This link joins a robot's shoulder to its elbow, 425 mm away on a parallel axis; 500 are needed a year. Heights are from its underside. At the shoulder a reducer 142 mm across enters from below, and its 110 mm output ring seats at 37 mm with sixteen M5 screws on 100 mm, put in from above. At the elbow a reducer 110 mm across enters from above, and its 85 mm ring seats at 29 mm with sixteen M4 screws on 77 mm, from below. Each joint needs an M18 x 1.5 grease port on its axis. The base lies 2 mm under the link, the forearm 60 mm above its underside. The shoulder end bears about 580 N m in bending (estimate) and 216 N m in turning, and the flanks strike the end stops. Optional M10 screws underneath, 95 mm from the shoulder axis at 30° and 45° to each side, limit the swing.

Stiffness at low weight points to a deep, hollow beam. I cast it in A356-T6 in sand, mill the seats and paint the rest.

The link is 58 mm thick, which leaves 2 mm under the forearm. Its ends have radii of 83 and 61 mm, which leave walls of about 10 and 4 mm round the reducers' rooms, 146 and 112 mm across. Between them, diagonal ribs run from wall to wall and stiffen the open section against twist. They are 6 mm thick at the open edge; the side walls are about 11 mm and the roof 8 mm. The bays open downward with 2° of draft, so they need no separate core.

The reducers' screws clamp 12 mm of metal at the shoulder and 15 mm at the elbow. A 3 mm recess underneath takes a closing plate, and one on top takes a round cap. Small notches mark each joint's zero.

The model, in FreeCAD:

```python
"""Inner arm, drawn on the shoulder's axis, +x toward the elbow. Heights count from the robot's mounting face, so the arm's underside lies at z = 182."""

import math
import FreeCAD as App
import Part
from FreeCAD import Vector

ARM_L = 425
DRAFT = 1
PITCH = {3: 0.5, 4: 0.7, 10: 1.5}
CLEAR = {4: 4.5, 5: 5.5}
RUN_OUT = 3  # pitches of core hole under a blind thread
DEPTH = {"cap": 10, "belly": 8, "range": 20}  # of the blind threads
LEAD_IN = 0.5
J1_GEAR = {"m": 5, "length": 42, "spline_od": 110, "inner_pcd": 100}
J2_GEAR = {"m": 4, "length": 34, "spline_od": 85, "inner_pcd": 77}
INNER_SCREWS = 16
PORT_THREAD = 18
PORT_SINK = (25, 6.5)
J1_GEAR_Z, J2_GEAR_Z = 177, 245
ARM_Z0, ARM_Z1, ARM_R1, ARM_R2, ARM_EDGE = 182, 240, 83, 61, 2  # radii at the underside
CAP_D = 150
CAP_Z = 237
CAP_PCD = 62
J1_ROOM, J2_ROOM, SPLINE_SEAT = 146, 112, 4
J1_HEAD_Z, J1_HEAD_D, J2_HEAD_Z, J2_HEAD_ROOM = 231, 9.5, 196, 90
ARM_WALL, ARM_ROOF, ARM_RIB, ARM_NODES = 8, 8, 6, (92, 160, 228, 296, 364)  # diagonal ribs from wall to wall
BELLY_T = 3
BELLY_INSET = 4
BELLY_START = 90
BELLY_SCREWS = [(160, -65), (296, -58), (228, 61.5), (368, 36), (368, -36), (97, 68.5), (97, -68.5), (ARM_L + 51, 0)]
MARK_W, MARK_H, MARK_DEPTH = 4, 3, 4  # zero notches
RANGE_M, RANGE_R, RANGE_ANGLES = 10, 95, (30, 45)  # the head of a cap screw in one of these holes meets the base's box, and limits J1 to 100 or 85 degrees on that side


def lean(height, degrees=DRAFT):
    return height * math.tan(math.radians(degrees))


def polar(r, degrees):
    return r * math.cos(math.radians(degrees)), r * math.sin(math.radians(degrees))


def circle(pcd, count, start=0.0, at=(0, 0)):
    return [(at[0] + x, at[1] + y) for x, y in (polar(pcd / 2, start + 360 * k / count) for k in range(count))]


def inner_holes(gear, at=(0, 0)):
    return circle(gear["inner_pcd"], INNER_SCREWS, 180 / INNER_SCREWS, at)


ARM_TAPER = math.degrees(math.asin((ARM_R1 - ARM_R2) / ARM_L))
CAP_SCREWS = circle(CAP_PCD, 3, 180)
RANGE_HOLES = [polar(RANGE_R, s * angle) for angle in RANGE_ANGLES for s in (-1, 1)]


def rod(d, z0, z1, at=((0, 0),)):
    """Upright cylinders between two heights."""
    return Part.makeCompound([Part.makeCylinder(d / 2, abs(z1 - z0), Vector(x, y, min(z0, z1))) for x, y in at])


def block(x0, x1, y0, y1, z0, z1):
    return Part.makeBox(x1 - x0, y1 - y0, z1 - z0, Vector(x0, y0, z0))


def upward(points, z):
    """Places on a face that looks up, each with the way into the material."""
    return [(Vector(x, y, z), Vector(0, 0, -1)) for x, y in points]


def downward(points, z):
    return [(Vector(x, y, z), Vector(0, 0, 1)) for x, y in points]


def drilled(places, d, depth):
    return Part.makeCompound([Part.makeCylinder(d / 2, depth, mouth, way) for mouth, way in places])


def tapped(places, m, depth):
    """Blind threads, with the core hole that runs on under them."""
    return [drilled(places, m, depth), drilled(places, m - PITCH[m], depth + RUN_OUT * PITCH[m])]


def seat(d, mouth, floor, at=(0, 0)):
    """A bore with a lead-in at its mouth."""
    way, r = Vector(0, 0, math.copysign(1, floor - mouth)), d / 2
    start = Vector(at[0], at[1], mouth)
    return [Part.makeCone(r + LEAD_IN, r, LEAD_IN, start, way),
            Part.makeCylinder(r, abs(floor - mouth) - LEAD_IN, start + way * LEAD_IN, way)]


def counter_clockwise(points):
    area = sum(a[0] * b[1] - b[0] * a[1] for a, b in zip(points, [*points[1:], points[0]]))
    return points if area > 0 else points[::-1]


def rounded_outline(points, r, z):
    """The outline that runs at a distance r around a polygon."""
    corners = [Vector(x, y, z) for x, y in counter_clockwise(points)]
    arcs = []
    for k, corner in enumerate(corners):
        n1 = (corner - corners[k - 1]).cross(Vector(0, 0, 1)).normalize()
        n2 = (corners[(k + 1) % len(corners)] - corner).cross(Vector(0, 0, 1)).normalize()
        arcs.append((corner + n1 * r, corner + (n1 + n2).normalize() * r, corner + n2 * r))
    edges = []
    for arc, following in zip(arcs, arcs[1:] + arcs[:1]):
        edges.append(Part.Arc(*arc).toShape())
        edges.append(Part.LineSegment(arc[2], following[0]).toShape())
    return Part.Wire(edges)


def prism(points, z0, z1, r, taper):
    """A triangle with corners of radius r, raised from z0 to z1; taper narrows it on the way."""
    core = inset_triangle(points, r)
    return Part.makeLoft([rounded_outline(core, r, z0), rounded_outline(core, r - lean(z1 - z0, taper), z1)], True, True)


def link_outline(length, r1, r2, z):
    """Two round ends and their tangents."""
    a = math.degrees(math.acos((r1 - r2) / length))
    (x1, y1), (x2, y2) = polar(r1, a), polar(r2, a)
    p1, p2 = Vector(x1, y1, z), Vector(x1, -y1, z)
    p3, p4 = Vector(length + x2, -y2, z), Vector(length + x2, y2, z)
    return Part.Wire([
        Part.Arc(p1, Vector(-r1, 0, z), p2).toShape(),
        Part.LineSegment(p2, p3).toShape(),
        Part.Arc(p3, Vector(length + r2, 0, z), p4).toShape(),
        Part.LineSegment(p4, p1).toShape(),
    ])


def link_body(length, r1, r2, z0, z1, slope):
    """A link whose walls lean in by slope on the way from z0 to z1."""
    by = slope * (z1 - z0)
    return Part.makeLoft([link_outline(length, r1, r2, z0), link_outline(length, r1 - by, r2 - by, z1)], True, True)


def at_height(shape, z):
    return [e for e in shape.Edges if all(abs(v.Z - z) < 0.01 for v in e.Vertexes)]


def zero_notch(r, z0, z1):
    """In the left rim of a link, r from its own joint's axis."""
    w, y0, y1 = MARK_W / 2, r - MARK_DEPTH, r + MARK_DEPTH
    p1, p2 = Vector(-w, y0 + w, z0), Vector(w, y0 + w, z0)
    p3, p4 = Vector(w, y1, z0), Vector(-w, y1, z0)
    outline = Part.Wire([
        Part.Arc(p1, Vector(0, y0, z0), p2).toShape(),
        Part.LineSegment(p2, p3).toShape(),
        Part.LineSegment(p3, p4).toShape(),
        Part.LineSegment(p4, p1).toShape(),
    ])
    return Part.Face(outline).extrude(Vector(0, 0, z1 - z0))


def arm_skin():
    skin = link_body(ARM_L, ARM_R1, ARM_R2, ARM_Z0, ARM_Z1, lean(1))
    return skin.makeFillet(ARM_EDGE, at_height(skin, ARM_Z1))


def arm_half(x, inset=0.0):
    return (ARM_R1 - inset - x * math.sin(math.radians(ARM_TAPER))) / math.cos(math.radians(ARM_TAPER))


def arm_pockets():
    """The bays between the diagonal ribs, open to the underside"""
    nodes = [(x, (-1) ** k * arm_half(x, ARM_WALL)) for k, x in enumerate(ARM_NODES)]
    first, last = (nodes[0][0], -nodes[0][1]), (nodes[-1][0], -nodes[-1][1])
    pockets = []
    for bay in [(first, *nodes[:2]), *(nodes[k:k + 3] for k in range(len(nodes) - 2)), (*nodes[-2:], last)]:
        pocket = prism(inset_triangle(bay, ARM_RIB / 2), ARM_Z0, ARM_Z1 - ARM_ROOF, 7, 2 * DRAFT)
        pockets.append(pocket.makeFillet(3, at_height(pocket, ARM_Z1 - ARM_ROOF)))
    return Part.makeCompound(pockets)


def inset_triangle(points, by):
    sides = [math.dist(points[k - 1], points[k - 2]) for k in range(3)]
    centre = [sum(s * p[i] for s, p in zip(sides, points)) / sum(sides) for i in (0, 1)]
    half = sum(sides) / 2
    keep = 1 - by / math.sqrt(math.prod(half - s for s in sides) / half)
    return [tuple(c + (v - c) * keep for c, v in zip(centre, p)) for p in points]


def belly_recess(z0, z1):
    outline = link_outline(ARM_L, ARM_R1 - BELLY_INSET, ARM_R2 - BELLY_INSET, z0)
    recess = Part.Face(outline).extrude(Vector(0, 0, z1 - z0))
    recess = recess.cut(block(BELLY_START - 300, BELLY_START, -150, 150, z0 - 1, z1 + 1)).Solids[0]
    corners = [e for e in recess.Edges
               if all(abs(v.X - BELLY_START) < 0.01 for v in e.Vertexes)
               and abs(e.Vertexes[0].Z - e.Vertexes[-1].Z) > 0.01]
    return recess.makeFillet(11, corners)


shoulder, elbow, at = J1_GEAR_Z + J1_GEAR["length"], J2_GEAR_Z - J2_GEAR["length"], (ARM_L, 0)
cuts = [
    arm_pockets(),
    # Shoulder: the reducer stands in the room, its circular spline in the seat
    *seat(J1_ROOM, ARM_Z0, shoulder - SPLINE_SEAT),
    *seat(J1_GEAR["spline_od"], shoulder - SPLINE_SEAT, shoulder),
    rod(CAP_D, CAP_Z, ARM_Z1),
    drilled(upward(inner_holes(J1_GEAR), CAP_Z), J1_HEAD_D, CAP_Z - J1_HEAD_Z),
    drilled(upward(inner_holes(J1_GEAR), CAP_Z), CLEAR[J1_GEAR["m"]], CAP_Z - shoulder),
    *tapped(upward(CAP_SCREWS, CAP_Z), 4, DEPTH["cap"]),
    drilled(upward([(0, 0)], CAP_Z), *PORT_SINK),
    rod(PORT_THREAD, shoulder, CAP_Z),
    zero_notch(ARM_R1, ARM_Z0, ARM_Z0 + MARK_H),
    *tapped(downward(RANGE_HOLES, ARM_Z0), RANGE_M, DEPTH["range"]),
    # Elbow: the same, upside down; through its port a key also reaches the screw in the end of the elbow motor's shaft, so that the motor lifts out alone
    rod(J2_ROOM, elbow + SPLINE_SEAT, ARM_Z1, [at]),
    *seat(J2_GEAR["spline_od"], elbow + SPLINE_SEAT, elbow, at),
    rod(J2_HEAD_ROOM, ARM_Z0, J2_HEAD_Z, [at]),
    rod(CLEAR[J2_GEAR["m"]], J2_HEAD_Z, elbow, inner_holes(J2_GEAR, at)),
    rod(PORT_THREAD, J2_HEAD_Z, elbow, [at]),
    belly_recess(ARM_Z0, ARM_Z0 + BELLY_T),
    *tapped(downward(BELLY_SCREWS, ARM_Z0 + BELLY_T), 3, DEPTH["belly"]),
    block(ARM_L - MARK_W / 2, ARM_L + MARK_W / 2, J2_ROOM / 2 - 1, ARM_R2 + 1, ARM_Z1 - MARK_H, ARM_Z1),
]
arm = arm_skin()
for tool in cuts:
    arm = arm.cut(tool)

result = arm.removeSplitter()
Part.show(result)
```
